- Keeps water on the rim of a robot's bin from running into its openings, and carries the lid's foam seal.
- Datum: the bin's centre; x sideways, y toward the user, mm.
- It lies on an ABS rim plate that is level up to y −70, then curves down at radius 388.
- Openings in the plate: the bin's mouth, 252 × 229 with R38 corners, centred at y −10.5; a slot 17 × 120 at (−148, −52) for the lid's lever; a slot 10 × 35 at (14, 135.5) for the lock's striker. The long sides of both slots run along y. The plate's front edge, away from the user, also has two notches for the hinges, at x ±27 to ±109 and up to y −154. They get no kerb: the slots lie over the lid's drive and lock, but water that runs in at the notches meets only the hinge frame and the bin's floor, outside the liner.
- The shut lid is 10.5 above the plate.
- The seal is 6 wide and 8 high, and should be squeezed to 5 to 6; it presses with about 11 N in all.
- Lid nuts, 8.1 over corners, come down at x −166, y −99 and −79, to 3.3 above the plate, and their studs to 2.5. Four more, at the hinges, come down at x ±79 and ±94, y −143.5, to 4.3 above the plate, and their studs to 2.5.
- 200 a year.

All three openings lie close together, so one flat ring with two loops can guard them without joints that might leak. It is ABS, like the plate, and is cemented to it. I cut it flat from 5 mm sheet and bend it hot to the plate's curve.

The height comes from the seal: 10.5 − 5 leaves 5.5 mm for the foam, in the middle of its range.

Round the mouth the kerb is 12 mm wide. The 6 mm seal sits on it with room to spare on both sides, so it can be laid by hand. The hinge nuts come down lower than the kerb's top here too: its front edge is at y −137 and their nearest corner at −139.5, which leaves about 2.5 mm.

Round the slots it is only 3 mm wide. The lever's nuts come down lower than the kerb's top, so they must land beside it. Its edge is at x −159.5 and the nearest nut corner at −162, which leaves about 2.5 mm. A kerb 7 mm wide there would catch the nuts and hold the lid open.

CAD program (build123d, mm):

```python
"""Rim kerb. z runs from the crest of the bin's rim, 12 above the level part of the plate; the front is at -y."""

from build123d import *

BUMPER_R = 250
ARCH_Y, ARCH_R = -70, 400  # the rim is level in front of ARCH_Y and curves down behind it
RIM_DROP = 12
MOUTH = (252, 229, 38)
MOUTH_Y = -10.5
LEVER_WINDOW, STRIKER_WINDOW = (-52, 17, 120), (135.5, 10, 35)  # their middles, widths and lengths in the rim plate
KERB_T, KERB_W = 5, (12, 3)  # a kerb round the mouth and round both windows turns spills aside; the lever's nuts come down beside it
CRANK_X = -148
STRIKER_X = 14
UP = (0, 0, 1)


def arch_line(lift):
    """The rim's profile, seen from the side."""
    centre, r = (ARCH_Y, -ARCH_R), ARCH_R + lift
    with BuildLine(Plane.YZ) as line:
        Line((-BUMPER_R, lift), (ARCH_Y, lift))
        CenterArc(centre, r, 90, -50)
    return line.wire()


def sheet_on(line, sweep, room, t, toward):
    """A sheet whose one face runs along the line and lies within the room; its edges are square to it."""
    faces = [face for edge in line.edges() for face in (Pos(*(-Vector(sweep) / 2)) * Face.extrude(edge, sweep) & room).faces()]
    skin = Shell(faces)
    first = skin.faces()[0]
    return Solid.thicken(skin, t if first.normal_at().dot(toward(first.center())) > 0 else -t)


def arched(plan, lift, t):
    """A sheet with that plan, bent to the rim's profile, its underside so far above the rim."""
    return sheet_on(arch_line(lift), (4 * BUMPER_R, 0, 0), Pos(0, 0, -ARCH_R) * Solid.extrude(plan.face(), (0, 0, 2 * ARCH_R)), t, lambda p: Vector(UP))


def mouth_plan(grow):
    with BuildSketch() as plan, Locations((0, MOUTH_Y)):
        RectangleRounded(MOUTH[0] + 2 * grow, MOUTH[1] + 2 * grow, MOUTH[2] + grow)
    return plan.sketch


def rim_windows(grow):
    with BuildSketch() as plan:
        for x, (y, width, length) in ((CRANK_X, LEVER_WINDOW), (STRIKER_X, STRIKER_WINDOW)):
            with Locations((x, y)):
                RectangleRounded(width + 2 * grow, length + 2 * grow, 3 + grow)
    return plan.sketch


with BuildSketch() as plan:
    add(mouth_plan(KERB_W[0]))
    add(rim_windows(KERB_W[1]))
    add(mouth_plan(0), mode=Mode.SUBTRACT)
    add(rim_windows(0), mode=Mode.SUBTRACT)
with BuildPart() as kerb:
    add(arched(plan.sketch, -RIM_DROP, KERB_T))

result = kerb.part
```
